A microscope head tilts ±45° by hand and is held by friction. Disc springs on its journal press a bearing flange; this part goes between them, so that the springs never rub.

- The journal is 11.98 mm in diameter with two flats 10.2 mm apart. It turns with the head, and so must this part.
- On one side: a fixed bronze flange, 20 mm outside.
- On the other: disc springs, 23 mm outside and 12.2 mm inside, pressing with 1,000 N.
- Flange and spring abutment are 4.0 mm apart; the springs need 2.4 to 2.5 mm of that.
- Friction on the flange is about 1.2 N m.
- It is wiped with disinfectant daily.
- 100 a year.

The rubbing has to happen on the flat bronze flange, and not under the edges of the springs. A washer that is keyed to the journal does this: springs, washer and journal turn together.

Its bore is a 12.3 mm circle cut by two flats 10.5 mm apart, 0.3 mm larger than the journal each way. It slips on easily and still takes the 1.2 N m. The outside is 24 mm, so it covers the whole 23 mm spring and the 20 mm flange.

Standard 1.52 mm sheet leaves 2.48 mm for the springs. Type 304 stands disinfectant without a coating that friction would wear off. A laser cuts bore and rim in one go, without a punch to pay for. Tumbling removes the burr, which would otherwise score the bronze, and passivation follows.

The model, in FreeCAD:

```python
"""Keyed washer."""

import math

import FreeCAD as App
import Part
from FreeCAD import Vector

GA16 = 1.52
PIN_D = 12

JOURNAL_FLATS = 10.2

washer = Part.makeCylinder(24 / 2, GA16)

r = PIN_D / 2 + 0.15
y = (JOURNAL_FLATS + 0.3) / 2
x = math.sqrt(r**2 - y**2)
profile = Part.Wire([
    Part.Arc(Vector(x, -y, 0), Vector(r, 0, 0), Vector(x, y, 0)).toShape(),
    Part.LineSegment(Vector(x, y, 0), Vector(-x, y, 0)).toShape(),
    Part.Arc(Vector(-x, y, 0), Vector(-r, 0, 0), Vector(-x, -y, 0)).toShape(),
    Part.LineSegment(Vector(-x, -y, 0), Vector(x, -y, 0)).toShape(),
])
washer = washer.cut(Part.Face(profile).extrude(Vector(0, 0, GA16)))

result = washer
Part.show(result)
```
